- Function: passes a finger's press through a compass wall to a brake spring inside.
- Positions are distances from the case axis, along the plunger.
- Wall: from 32 to 35 mm, curved, with a 1.7 mm hole. Inside, a ledge lies 2 mm above the hole's centre.
- Spring: its outer face rests at 31.4 mm and pushes back with 1 to 2 N.
- Button outside: M1.6 x 0.35 thread, inner face at 35.95 mm, 2 mm of thread engaged. It is adjusted on the thread, then locked, and stops on the wall after 0.95 mm.
- The spring must not push the plunger out of the case.
- It is fitted from inside, before the button.
- Near a magnetic needle, outdoors.
- 300 a year.

The spring always pushes outward, so a head on the inside holds the plunger captive. The head is 2.8 mm across, which covers the 1.7 mm hole and stays 0.6 mm below the ledge. It is 0.54 mm thick: its rim meets the curved wall just as its face touches the resting spring.

The stem is 1.6 mm, with 0.1 mm of play in the hole, and can be threaded M1.6 without a step. The whole piece is 6.5 mm long, ending 2 mm inside the button. The thread covers the last 2.4 mm, which leaves 0.4 mm for screwing the button farther in. A 0.2 mm chamfer starts it.

Free-cutting brass suits the small thread and leaves the needle alone. The plunger is turned from rod in one chucking, head and stem together.

The part in CadQuery (millimetres):

```python
"""Side plunger."""

from math import cos, radians, sqrt
import cadquery as cq

CASE_R = 35
CHAMBER_R = 32
PLUNGERS = (270, 124)
PLUNGER_STEM = 1.6
PLUNGER_HEAD = 2.8
BUTTON_GRIP = 2
PLUNGER_STOP = 0.95
BRAKE_R = 31.2
SIDE_BUTTON = CASE_R + PLUNGER_STOP
BRAKE_AT = sum(PLUNGERS) / 2
PLUNGER_SEAT = sqrt(CHAMBER_R**2 - (PLUNGER_HEAD / 2) ** 2)
PLUNGER_FACE = BRAKE_R + (CHAMBER_R - BRAKE_R) * cos(radians(PLUNGERS[0] - BRAKE_AT))


def stepped(steps):
    piece = cq.Workplane("XY")
    for (_, z0), (d, z1) in zip(steps, steps[1:]):
        piece = piece.copyWorkplane(cq.Workplane("XY", origin=(0, 0, z0))).circle(d / 2).extrude(z1 - z0)
    return piece


def plunger_steps(button):
    """Diameter and top of each step; z = 0 is the face of the head, which lies inside the wall. The end is M1.6."""
    return [(0, 0), (PLUNGER_HEAD, PLUNGER_SEAT - PLUNGER_FACE), (PLUNGER_STEM, button + BUTTON_GRIP - PLUNGER_FACE)]


button = SIDE_BUTTON

plunger = stepped(plunger_steps(button)).faces(">Z").edges().chamfer(0.2)

result = plunger
```
